Between a robot's shoulders, the upper rear part of the chest needs a cover that can be fitted with the arm joints in place. Take the shoulder axis (x) at the robot's middle as datum, y backwards and z up: a frame below has its top at z = 57 with M4 threads at (±42, 18) and (±42, 98); its side plates reach x = ±70, with M5 screw heads out to x = ±75 at (y, z) = (73, 52) and (106, 52), and run back into the column, whose front is at y = 137; and 98 mm joint housings leave along the axis on both sides. A front cover meets it at y = 0 and a bottom cover at z = 0, and a 0.4 kg camera mast, 46 × 29 mm, stands on its roof at (0, 24, 68) with two screws at x = ±15 and a lead between them. We need 50 a year.

Both seams run through the shoulder axis, so the cover has only a quarter of each 100 mm joint opening and drops on from above. It clears the housings by 1 mm and stops 0.3 mm short of each seam.

It is ±147 mm wide at the shoulders. Behind them a neck 160 mm wide passes the side plates with 7 mm each side, and their screw heads with 2 mm, and ends 5 mm before the column.

Four 13 mm bosses stand on the frame, with 5 mm of material under the screw heads, so the screws press on solid posts and don't bend the roof. The roof has two 4.6 mm holes and a 12 mm one for the camera mast and its lead.

With a 3 mm wall, 14 mm edge radii and inner bosses, 50 a year suit nylon powder printing in PA12.

The model, in build123d:

```python
"""Chest top, drawn in the robot's own frame: z = 0 is the floor, and the shoulder axis, the brief's datum, lies at y = -178, z = 1266."""

import functools
from dataclasses import dataclass
from build123d import *

SEAM = 0.3  # half the gap between two covers
CLEARANCE = {2.5: 2.9, 3: 3.4, 4: 4.5, 5: 5.5, 6: 6.6, 8: 9, 10: 11}
TAPPING_HEAD = {2.9: (5.6, 2.4, 2.2, 3.3), 4.2: (8, 3.1, 3.2, 4.6)}  # diameter, height, pilot hole, clearance hole
CHEEK_Z = (1165, 1323)
CHEST_X, CHEST_WALL, CHEST_EDGE = 147, 3, 14
CHEST_SIDE = ((-291, 1150), (-100, 1146), (-100, 1334), (-257, 1334), (-291, 1212))  # y, z
CHEST_NECK_X, CHEST_NECK_Y = 80, -46
CHEST_SCREW_X, CHEST_SCREW_Y = 42, {"front": -205, "mast": -160, "rear": -80}
CAMERA_Y = -175
HEAD = (148, 41, 42)
SHOULDER_Y, SHOULDER_Z = -178, 1266
BEARING_Z = 6
BEARING_W = 8
CLAMP_T = 3
SHIM_T = 0.2
WINDING_GAP = 1.5
RIM_T = 3
REAR_H = 23.5
GAUGE_GROOVE = (4, 3)


@dataclass(frozen=True)
class Joint:
    """One size of joint. Its axis is z, with the output face at 0 and the motor behind it."""
    size: int  # of the strain-wave gear
    od: float
    count: int  # screws in a circle
    bearing: float  # bore of the crossed roller bearing
    spline: tuple  # circular spline: diameter, width, bolt circle, screw
    cup: tuple  # flexspline: diameter, depth, boss, bolt circle, screw, pilot
    motor: tuple  # stator diameter, stack, length, stator bore, rotor bore
    hub: tuple  # bolt circle, screw and thread depth of the output
    rim: tuple  # bolt circle and screw of the mounting face
    torque: tuple  # rated (70% of motor times ratio) and peak at the output, rated of the motor, slip of the brake
    grams: tuple  # bearing, circular spline, flexspline, wave generator, stator, rotor, brake

    flange_d = property(lambda j: j.bearing + 5)
    bearing_od = property(lambda j: j.bearing + 2 * BEARING_W)
    tie_pcd = property(lambda j: j.od - 6)
    boss_z = property(lambda j: BEARING_Z + BEARING_W + CLAMP_T)
    seat_z = property(lambda j: j.boss_z - SHIM_T)
    gauge_z = property(lambda j: j.seat_z - GAUGE_GROOVE[1] / 2)
    spline_z = property(lambda j: j.boss_z + j.cup[1])
    wall_z = property(lambda j: j.spline_z + j.spline[1])
    journal_z = property(lambda j: j.wall_z + 1.3)  # the front journal ends inside its bearing
    ledge_z = property(lambda j: j.spline_z - 2 * j.spline[3] - 1)
    split_z = property(lambda j: j.wall_z - 1.5)
    stack_z = property(lambda j: j.wall_z + 6 + WINDING_GAP + (j.motor[2] - j.motor[1]) / 2)
    plate_z = property(lambda j: j.wall_z + 6 + j.motor[2] + 2 * WINDING_GAP)
    rim_z = property(lambda j: j.plate_z + 1.5)
    mount_z = property(lambda j: j.rim_z + RIM_T)
    brake_z = property(lambda j: j.mount_z + 2.5)
    length = property(lambda j: j.brake_z + REAR_H)


J25 = Joint(25, 98, 6, 60, (85, 10, 75, 4), (63.5, 24, 40, 30, 5, 20), (70, 20, 27, 51, 40), (50, 5, 10), (84, 5), (98, 204, 1.4, 1.2), (95, 220, 95, 120, 295, 78, 95))
X = Vector(1, 0, 0)
Z = Vector(0, 0, 1)
HIGH = (Align.CENTER, Align.CENTER, Align.MAX)


def at(point, out=Z, x=None):
    """A place on a face; its z points out of the face."""
    return Location(Plane(origin=point, x_dir=x, z_dir=out))


def sunk(places, depth):
    return [p * Pos(0, 0, -depth) for p in places]


def holes(places, d, depth):
    with Locations(*places):
        Cylinder(d / 2, depth, align=HIGH, mode=Mode.SUBTRACT)


def block(xs, ys, zs, mode=Mode.ADD):
    with Locations((min(xs), min(ys), min(zs))):
        Box(abs(xs[1] - xs[0]), abs(ys[1] - ys[0]), abs(zs[1] - zs[0]), align=(Align.MIN,) * 3, mode=mode)


def outline(points, plane=Plane.XY, radius=0):
    """A polygon; a third number rounds that corner."""
    turn = sum(a[0] * b[1] - a[1] * b[0] for a, b in zip(points, [*points[1:], points[0]]))
    with BuildSketch(plane) as sketch:
        Polygon(*(p[:2] for p in (points if turn > 0 else points[::-1])), align=None)
        for p in points:
            if r := p[2] if len(p) > 2 else radius:
                fillet(sketch.vertices().sort_by_distance((*p[:2], 0))[0], r)
    return sketch.sketch


def inset(points, d):
    """A convex polygon, drawn counter-clockwise, with every side moved in by d."""
    out = []
    for a, p, b in zip([points[-1], *points], points, [*points[1:], points[0]]):
        m, n = (Z.cross(Vector(*v) - Vector(*u)).normalized() for u, v in ((a, p), (p, b)))
        out.append(tuple(Vector(*p) + (m + n) * (d / (1 + m.dot(n))))[:2])
    return out


def flat(y):
    """A sketch plane with x and z as its axes; a negative extrusion goes toward +y."""
    return Plane.XZ.offset(-y)


def on(points, z, out=Z):
    return [at((x, y, z), out) for x, y in points]


def pairs(points):
    return [(s * x, y) for x, y in points for s in (1, -1)]


@functools.cache
def chest_body(wall):
    (_, z0), (rear, z1) = CHEST_SIDE[1:3]
    with BuildPart() as body:
        extrude(outline(inset(CHEST_SIDE, wall), Plane.YZ), CHEST_X - wall, both=True)
        fillet(body.edges(), CHEST_EDGE - wall)
        with BuildSketch(flat(rear - 30)):
            with Locations((0, (z0 + z1) / 2 + 1)):
                RectangleRounded(2 * (CHEST_NECK_X - wall), z1 - z0 - 6 - 2 * wall, 8 - wall)
        extrude(amount=rear - 30 - CHEST_NECK_Y - wall)
    return body.part


def chest_screws(row, top):
    return [at((s * CHEST_SCREW_X, CHEST_SCREW_Y[row], CHEEK_Z[1] + 5 if top else CHEEK_Z[0] - 5), Z if top else -Z) for s in (1, -1)]


def chest_shell(ys, zs, screws):
    with BuildPart() as room:
        add(chest_body(CHEST_WALL))
        holes(sunk(screws, -25), 13, 30)
    with BuildPart() as shell:
        add(chest_body(0))
        add(room.part, mode=Mode.SUBTRACT)
        block((-200, 200), ys, zs, Mode.INTERSECT)
        holes([at((200, SHOULDER_Y, SHOULDER_Z), X)], J25.od + 2, 400)
        holes(screws, CLEARANCE[4], 5)
        holes(sunk(screws, -25), 8.5, 25)
    return shell.part


def mast_screws(z):
    return on(pairs([(15, CAMERA_Y + HEAD[2] / 2)]), z, -Z)


with BuildPart() as shell:
    add(chest_shell((SHOULDER_Y + SEAM, 0), (SHOULDER_Z + SEAM, 1400), chest_screws("mast", True) + chest_screws("rear", True)))
    holes(mast_screws(CHEST_SIDE[2][1] - CHEST_WALL), TAPPING_HEAD[4.2][3], CHEST_WALL)
    holes([at((0, CAMERA_Y + HEAD[2] / 2, CHEST_SIDE[2][1]))], 12, CHEST_WALL)

result = shell.part
```
